- Main floor of a 27 kg spraying quadcopter; 3,000 a year. Positions in mm from the centre, front = -y.
- Four arm sockets on the diagonals at radius 161: M6 bolt, and M4 screws on a 36 (radial) x 40 grid. A second plate lies 50 above. Each arm brings 156 N upward at radius 697.
- Four leg seats below: M4 at x ±138.1 and ±154.1, y ±55.5 and ±88.5. Landing brings up to 30 N·m to each.
- M3 from below: spacers at (±118, ±42) and (±42, ±118), posts at (±167.6, 27.9) and (±65, 155.9).
- Circuit board on M3 at (±24, ±24); cover below on M3 at (±140, 0), (±48, 140), (0, -140).
- Battery inlet 28 x 13 at (0, 136), screws at x ±19; pump socket M13 at (-108, 0); 12 mm grommets at (108, ±10).
- The canopy's inside is at x ±174, y ±161 (165 at the front's middle), 195 on the diagonals. The front's raised part ends in steps from (±82, -161) to (±80.5, -164). A hollow rib in the middle of each side makes an upright groove there, 9 wide and 3 deep. A 2 mm sponge strip seals the gap.
- Wet, outdoors.

The arms decide this plate. Each brings 156 N x 0.536 m = 84 N·m to its socket, which the two plates share as a pull and a push of about 1.6 kN.

I laser-cut it from 3 mm 6061-T6 sheet and anodise it. Four 36 mm spokes run along the diagonals, straight from socket to socket, and carry the pull at 1,600 / (36 x 3) = 15 MPa. Between them the sheet does little, so four windows with 8 mm corners take out about 155 g. The cover below closes them. The metal round the leg seats stays whole, because landing bends it there.

The edge lies 1.4 mm inside the canopy, which squeezes the 2 mm sponge by 30%, and it follows the canopy's steps and grooves. The ends of the front's step slope at 63°, from (±81.2, -159.6) to (±79.1, -163.7). Ends at 45° that reach only (±75, -163.7) would lie up to 4.2 mm from the canopy, and the sponge would leave a hole 2.2 mm deep. In the middle of each side a tab, 6.2 mm wide, stands 3 mm out into the groove. A straight edge would leave a gap of 4.4 mm there, and past the sponge a hole 2.4 mm deep that lets spray in. The sponge is glued on round the tabs too; at the corners of steps and tabs the gap is 1.2 to 1.7 mm, so it is still squeezed. Both outer edges have a 0.3 mm chamfer. Board and cover screws get 4.2 mm holes for pressed-in clinch nuts, since nobody can hold a loose nut inside the closed body. All other screws have clearance holes.

The part in FreeCAD (millimetres):

```python
"""Bottom plate."""

import math
import FreeCAD as App
import Part
from FreeCAD import Vector


def cos(angle):
    return math.cos(math.radians(angle))


def tan(angle):
    return math.tan(math.radians(angle))


CLEAR = {3: 3.4, 4: 4.5, 5: 5.5, 6: 6.6}  # clearance holes
CLINCH_HOLE = 4.2
ARM_Z = 486
ARM_ANGLES = (45, 135, 225, 315)
PLATE_GAP = 50
BASE_T = 3
FLOOR_Z = ARM_Z - PLATE_GAP / 2
BASE_Z = FLOOR_Z - BASE_T
BODY_X, SHOULDER_X, BODY_Y, CORNER_R = 176, 171, 163, 197  # the canopy's rim in plan
BASE_INSET, BASE_EDGE = 3.4, 0.3  # the bottom plate lies inside the canopy's skirt
BASE_STEP = (79.1, 63)  # the front step: half the width of its edge, and the slope of its ends
BASE_TAB = (3, 6.2, 1)  # a tab into the canopy's groove at each side: how far it stands out, its width and the radius of its corners
BASE_SPOKE, BASE_WINDOW, WINDOW_R = 36, (38, 90, 104), 8  # its four windows: from the hub, to the sides and to front and rear
SPACER_AT = (118, 42)
WALL, SKIN_R, SKIRT_DRAFT = 2, 4, 2
RIM_Z = BASE_Z
PANEL = [(79, -163.5, 446), (77, -160.7, 525), (66, -146, 527), (88, -146, 446)]  # raised front panel and its ledge
SIDE_SCREW_Y = 28
REAR_SCREW_X = 65
POST_W = 10
SHELL_SCREW_AT = 140
REAR_SHELL_X = 48
PORT_X = 108
GROMMET_Y = 10
GROMMET_HOLE = 12
SOCKET_R = 133
SOCKET_L = 56
SOCKET_SCREWS = (36, 40)
BOLT_R = SOCKET_R + SOCKET_L / 2
SKID_X = 329
FOAM_D = 28
SKID_Z = FOAM_D / 2
LEG_Y, SPLAY = 72, 22.5
LEG_RUN = (BASE_Z - SKID_Z) / cos(SPLAY)
SEAT_SCREWS = [(x, y) for x in (-7, 9) for y in (-16.5, 16.5)]
BOARD_SCREWS = 48
PUMP_THREAD = 13
INLET_Y = 136
INLET_BODY = (28, 13)
INLET_SCREWS = 38


def plan(inset=0):
    """The body's outline in plan, moved in by inset."""
    corner = (CORNER_R - inset) * math.sqrt(2)
    side, front = SHOULDER_X - inset, BODY_Y - inset
    right = [(corner - front, -front), (side, side - corner), (BODY_X - inset, 0), (side, corner - side), (corner - front, front)]
    return right + [(-x, -y) for x, y in right]


def pos(x, y, z=0):
    return App.Placement(Vector(x, y, z), App.Rotation())


def rot(angle, axis=Vector(0, 0, 1)):
    return App.Placement(Vector(0, 0, 0), App.Rotation(axis, angle))


ARMS = [pos(0, 0, ARM_Z) * rot(angle) for angle in ARM_ANGLES]
LEGS = [rot(turn) * pos(SKID_X, way * y, SKID_Z) * rot(-SPLAY, Vector(0, 1, 0))
        for y in (-LEG_Y, LEG_Y) for turn, way in ((0, 1), (180, -1))]  # front right, front left, rear right, rear left
SEATS = [leg * pos(0, 0, LEG_RUN) for leg in LEGS]
LEVEL = rot(SPLAY, Vector(0, 1, 0))  # from a leg's axes back to upright


def flat(place):
    return place.Base.x, place.Base.y


SOCKET_GRID = [(x * SOCKET_SCREWS[0] / 2, y * SOCKET_SCREWS[1] / 2) for x in (-1, 1) for y in (-1, 1)]
SOCKET_HOLES = [flat(arm * pos(BOLT_R + x, y)) for arm in ARMS for x, y in SOCKET_GRID]
BOLT_HOLES = [flat(arm * pos(BOLT_R, 0)) for arm in ARMS]
SPACER_HOLES = [flat(rot(90 * k) * pos(SPACER_AT[0], way * SPACER_AT[1])) for k in range(4) for way in (-1, 1)]
SEAT_HOLES = [flat(seat * LEVEL * pos(x, y)) for seat in SEATS for x, y in SEAT_SCREWS]
SHELL_HOLES = [(SHELL_SCREW_AT, 0), (REAR_SHELL_X, SHELL_SCREW_AT), (-REAR_SHELL_X, SHELL_SCREW_AT), (-SHELL_SCREW_AT, 0), (0, -SHELL_SCREW_AT)]
BOARD_HOLES = [(x * BOARD_SCREWS / 2, y * BOARD_SCREWS / 2) for x in (-1, 1) for y in (-1, 1)]
INLET_HOLES = [(way * INLET_SCREWS / 2, INLET_Y) for way in (-1, 1)]
GROMMETS = [(PORT_X, way * GROMMET_Y) for way in (-1, 1)]  # for the leads of a satellite compass and a flow meter
PUMP_PORT = (-PORT_X, 0)


def post_places():
    """The foot of each canopy post, with x square to the skirt that it carries."""
    inset = SKIN_R + (FLOOR_Z - RIM_Z) * tan(SKIRT_DRAFT)
    (x0, _), (x1, y1) = plan(inset)[2:4]
    slant = math.degrees(math.atan2(x0 - x1, y1))
    x = x0 - SIDE_SCREW_Y * tan(slant)
    walls = [(x, SIDE_SCREW_Y, slant), (-x, SIDE_SCREW_Y, 180 - slant), *((way * REAR_SCREW_X, BODY_Y - inset, 90) for way in (1, -1))]
    out = (SKIN_R - WALL - POST_W / 2) / cos(SKIRT_DRAFT)
    return [pos(x, y, FLOOR_Z) * rot(turn) * pos(out, 0) for x, y, turn in walls]


POST_FEET = post_places()


def rounded_plate(corners):
    """A plate of the base's thickness, from the x, y and radius of each corner."""
    points = [Vector(x, y, 0) for x, y, _ in corners]
    arcs = []
    for k, (_, _, radius) in enumerate(corners):
        point = points[k]
        back = (points[k - 1] - point).normalize()
        ahead = (points[(k + 1) % len(points)] - point).normalize()
        half = back.getAngle(ahead) / 2
        inward = (back + ahead).normalize()
        run = radius / math.tan(half)
        arcs.append((point + back * run, point + inward * (radius / math.sin(half) - radius), point + ahead * run))
    edges = []
    for k, (start, middle, end) in enumerate(arcs):
        edges.append(Part.LineSegment(arcs[k - 1][2], start).toShape())
        edges.append(Part.Arc(start, middle, end).toShape())
    return Part.Face(Part.Wire(edges)).extrude(Vector(0, 0, BASE_T))


def base_outline():
    outline = [(x, y, 2.5) for x, y in plan(BASE_INSET)]

    # side tabs, in place of the corners at y = 0
    (x0, _), (x1, y1) = plan(BASE_INSET)[2:4]
    tab_y = BASE_TAB[1] / 2
    root, tip = x0 - (x0 - x1) * tab_y / y1, x0 + BASE_TAB[0]
    tab = [(x, y, BASE_TAB[2]) for x, y in ((root, -tab_y), (tip, -tab_y), (tip, tab_y), (root, tab_y))]
    outline[7:8] = [(-x, -y, r) for x, y, r in tab]
    outline[2:3] = tab

    # front step
    front = BASE_INSET - BODY_Y
    step_y = PANEL[0][1] + (RIM_Z - PANEL[0][2]) * tan(SKIRT_DRAFT) - SKIN_R + BASE_INSET
    step_x = BASE_STEP[0] + (front - step_y) / tan(BASE_STEP[1])
    outline += [(-step_x, front, 2.5), (-BASE_STEP[0], step_y, 2.5), (BASE_STEP[0], step_y, 2.5), (step_x, front, 2.5)]
    return outline


def base_openings():
    hub, spoke = BASE_WINDOW[0], BASE_SPOKE / math.sqrt(2)
    openings = []
    for turn, far in zip((0, 90, 180, 270), 2 * BASE_WINDOW[1:]):
        window = rounded_plate([(hub, spoke - hub, WINDOW_R), (far, spoke - far, WINDOW_R),
                                (far, far - spoke, WINDOW_R), (hub, hub - spoke, WINDOW_R)])
        openings.append(window.rotated(Vector(0, 0, 0), Vector(0, 0, 1), turn))
    x, y = (INLET_BODY[0] + 1) / 2, (INLET_BODY[1] + 1) / 2
    openings.append(rounded_plate([(-x, INLET_Y - y, 1.5), (x, INLET_Y - y, 1.5), (x, INLET_Y + y, 1.5), (-x, INLET_Y + y, 1.5)]))
    for d, holes in ((CLEAR[4], SOCKET_HOLES + SEAT_HOLES), (CLEAR[6], BOLT_HOLES),
                     (CLEAR[3], SPACER_HOLES + INLET_HOLES + [flat(foot) for foot in POST_FEET]),
                     (CLINCH_HOLE, SHELL_HOLES + BOARD_HOLES), (GROMMET_HOLE, GROMMETS), (PUMP_THREAD + 0.3, [PUMP_PORT])):
        openings += [Part.makeCylinder(d / 2, BASE_T, Vector(x, y, 0)) for x, y in holes]
    return openings


plate = rounded_plate(base_outline())
plate = plate.makeChamfer(BASE_EDGE, [edge for edge in plate.Edges if edge.BoundBox.ZLength < 0.01])

result = plate.cut(base_openings())
Part.show(result)
```
